A wheeled robot's driven wheel needs a sprung carrier that swings from 4.9° down to 6.6° up about a level 12 mm pin. All positions are from that pin's axis. The pin runs in 12 x 14 mm flanged bushes, on both sides of a fixed block 64.5 mm wide and 25.4 mm long that comes down from the chassis, whose underside is 57.5 mm above. The carrier holds a right-angle gearmotor 66 mm wide, fitted from below, with M6 threads on both sides, 151 and 205 mm back, 15 mm below and 3 mm above. Its motor reaches 19.5 mm above the pin, and its leads leave upward 55 mm back. A 28 mm spring on a fixed upright M6 guide screw presses down 240 mm back, 27 mm above, with 80 to 240 N. The wheel bears 245 N with the carrier level and 360 N at full rise, 178 mm back and 63 mm outboard of the gearbox's middle; its inner face is 46.5 mm outboard, and its 20 mm shaft lies 36.5 mm below the pin. Peak wheel torque is 24 N m; 200 a year.

The gearmotor comes in from below and the pin has a bearing on each side, so the carrier is a channel, open downward: S235 sheet, 4.76 mm thick, laser cut and bent. At full rise the wheel's offset twists it with 360 x 0.063 = 23 N m, and an open channel's stiffness goes with thickness cubed. In 3.04 mm sheet it would twist 3.8 times as far.

The cheeks stand 67.5 mm apart. The 1.5 mm beside the gearbox takes a shim, so its screws don't draw the cheeks in. Outside, the channel is 77 mm wide and clears the wheel. The cheeks end 25 mm below the pin, 1.5 mm above the wheel's shaft.

The top web stops 26 mm behind the pin, since the fixed block passes up between the cheeks. The 14 mm bush seats are reamed in line after bending. The guide screw's slot is 17 x 7 mm because the spring seat shifts almost 5 mm lengthwise at full rise. A 26 mm hole passes the motor leads in a grommet.

The model, in CadQuery:

```python
"""Swing arm. A channel about y = 0, with its pivot at the front. The pin's axis is at x = -140, z = 99; x points back and z up."""

import cadquery as cq

CLEAR = {2: 2.2, 2.5: 2.9, 3: 3.4, 4: 4.5, 5: 5.5, 6: 6.6, 8: 9, 12: 13}
HEAVY_SHEET = 4.76
DRIVE_X = 38
GEARBOX_W = 66
SHIM_T = 1.52
SWING_W = GEARBOX_W + SHIM_T
SWING_TOP = 126
SWING_END = 125
PIVOT_X = -140
PIVOT_Z = 99
BUSH_D = 14
SPRING_X = 100
MOTOR_SCREWS, MOTOR_LEAD_X = [(DRIVE_X + x, z) for x in (-27, 27) for z in (84, 102)], -85
LEAD_HOLE = 26


def block(width, top, r):
    """Long block about y = 0, from z = 30 to top, with its two upper edges rounded."""
    return (
        cq.Workplane("XY", origin=(0, 0, 30))
        .box(400, width, top - 30, centered=(True, True, False))
        .edges("|X and >Z")
        .fillet(r)
    )


half = SWING_W / 2 + HEAVY_SHEET
channel = block(2 * half, SWING_TOP, 2 * HEAVY_SHEET).cut(block(SWING_W, SWING_TOP - HEAVY_SHEET, HEAVY_SHEET))

nose, web = PIVOT_X - 16, PIVOT_X + 26
cheek = (
    cq.Workplane("XZ")
    .polyline([(nose, PIVOT_Z - 16), (DRIVE_X - 42, 74), (DRIVE_X + 42, 74), (SWING_END, PIVOT_Z), (SWING_END, SWING_TOP + 5), (web, SWING_TOP + 5),
               (web, PIVOT_Z + 15), (nose, PIVOT_Z + 15)])
    .close()
    .extrude(half + 1, both=True)
    .edges("|Y")
    .filter(lambda e: e.Center().z < PIVOT_Z + 1 or e.Center().x < nose + 1)
    .fillet(10)
)
cross_holes = (
    cq.Workplane("XZ")
    .pushPoints(MOTOR_SCREWS)
    .circle(CLEAR[6] / 2)
    .pushPoints([(PIVOT_X, PIVOT_Z)])
    .circle(BUSH_D / 2)
    .extrude(half + 1, both=True)
)
top_holes = (
    cq.Workplane("XY", origin=(0, 0, SWING_TOP))
    .pushPoints([(SPRING_X, 0)])
    .slot2D(17, 7)
    .pushPoints([(MOTOR_LEAD_X, 0)])
    .circle(LEAD_HOLE / 2)
    .extrude(-HEAVY_SHEET)
)

result = channel.intersect(cheek).cut(cross_holes).cut(top_holes)
```
